- Purpose: receive the outlet of a lift-out spray tank, open its valve, and feed two pumps.
- Datum: the underside of a 3 mm metal hanger, z = 0, on the outlet's axis. The hanger has a 23.5 mm hole and two screw holes at x ±36 for 2.9 mm screws.
- The tank's spigot, Ø22, comes down through the hole and stops at z -15. An O-ring 21 x 2.5 must seal it.
- Inside the spigot the shut valve's stem ends at z -13. It must be lifted 6 mm when the tank is seated, against about 8 N.
- Two suction hoses for 10.5 mm spigots leave downward, with ear clips. Each carries 5 L/min.
- Contents: water with crop chemicals.
- 1,000 pieces a year.

Acetal slides well against the spigot and moulds to close sizes, so one injection moulding does all three jobs.

The O-ring lies in an open step at the top, 26.1 mm wide and 3.3 mm deep, and the hanger closes it. No undercut is needed. Between the step and the spigot about 2.0 mm is left for the 2.5 mm cord, a squeeze of 20%.

Below it the bore is 23 mm, narrowing to 22.6 mm at its floor, z -21. That leaves the spigot 0.4 to 0.5 mm a side, and 6 mm under its tip for the liquid to spread.

A 4.6 mm pin rises from the floor to z -7, which lifts the stem from -13 by the required 6 mm. The outlets stand at x ±7.5, beside the pin, with 6 mm bores; at 5 L/min the flow is about 3 m/s. Their 10.6 mm outsides leave 4.4 mm between them. A flange 84 x 34 x 3 mm takes the screws.

The model, in CadQuery:

```python
"""Tank socket. Hangs under the hanger, which shuts its O-ring in; the pin lifts the poppet."""

import math
import cadquery as cq

DRAFT = 1
TANK_SEAT = 294
SPIGOT_END = -62
POPPET_LIFT = 6
HANGER_Z = 250
HANGER_T = 3
SOCKET_SCREW_X = 36
SPIGOT = (6.5, 10.5)
SIDES = (-1, 1)


def tan(degrees):
    return math.tan(math.radians(degrees))


def both_sides(points):
    return [(s * x, y) for s in SIDES for x, y in points]


def turned(*profile):
    """The profile (radius, z) revolved about z."""
    return cq.Workplane("XZ").polyline(profile).close().revolve(360, (0, 0, 0), (0, 1, 0))


def post(d, z0, z1, draft=0, at=(0, 0)):
    """A round post or hole of diameter d at z0, which narrows toward z1."""
    profile = (0, z0), (d / 2, z0), (d / 2 - abs(z1 - z0) * tan(draft), z1), (0, z1)
    return turned(*profile).translate((*at, 0))


SOCKET_FLOOR, BARB_X, SOCKET_SCREWS = -21, 7.5, both_sides([(SOCKET_SCREW_X, 0)])
SOCKET_PIN = TANK_SEAT + SPIGOT_END + 2 + POPPET_LIFT - (HANGER_Z - HANGER_T)

flange = cq.Sketch().rect(34, 2 * SOCKET_SCREW_X + 12).vertices().fillet(8)

# "YX" faces down, so the flange narrows toward its underside
p = cq.Workplane("YX").placeSketch(flange).extrude(3, taper=2)
p = p.union(turned((0, 0), (16, 0), (15.8, -6), (14.4, -7), (14.1, SOCKET_FLOOR - 3), (0, SOCKET_FLOOR - 3)))
for x in (-BARB_X, BARB_X):
    p = p.union(post(SPIGOT[1] + 0.1, SOCKET_FLOOR - 3, SOCKET_FLOOR - 19, 0.5, (x, 0)))
p = p.cut(turned((0, 0), (13.05, 0), (13, -3.3), (11.5, -3.3), (11.3, SOCKET_FLOOR), (0, SOCKET_FLOOR)))
p = p.union(post(4.6, SOCKET_FLOOR, SOCKET_PIN, DRAFT))
for x in (-BARB_X, BARB_X):
    p = p.cut(post(6, SOCKET_FLOOR + 1, SOCKET_FLOOR - 20, 0.5, (x, 0)))
p = p.cut(cq.Workplane("XY").pushPoints(SOCKET_SCREWS).circle(1.7).extrude(5, both=True))

result = p
```
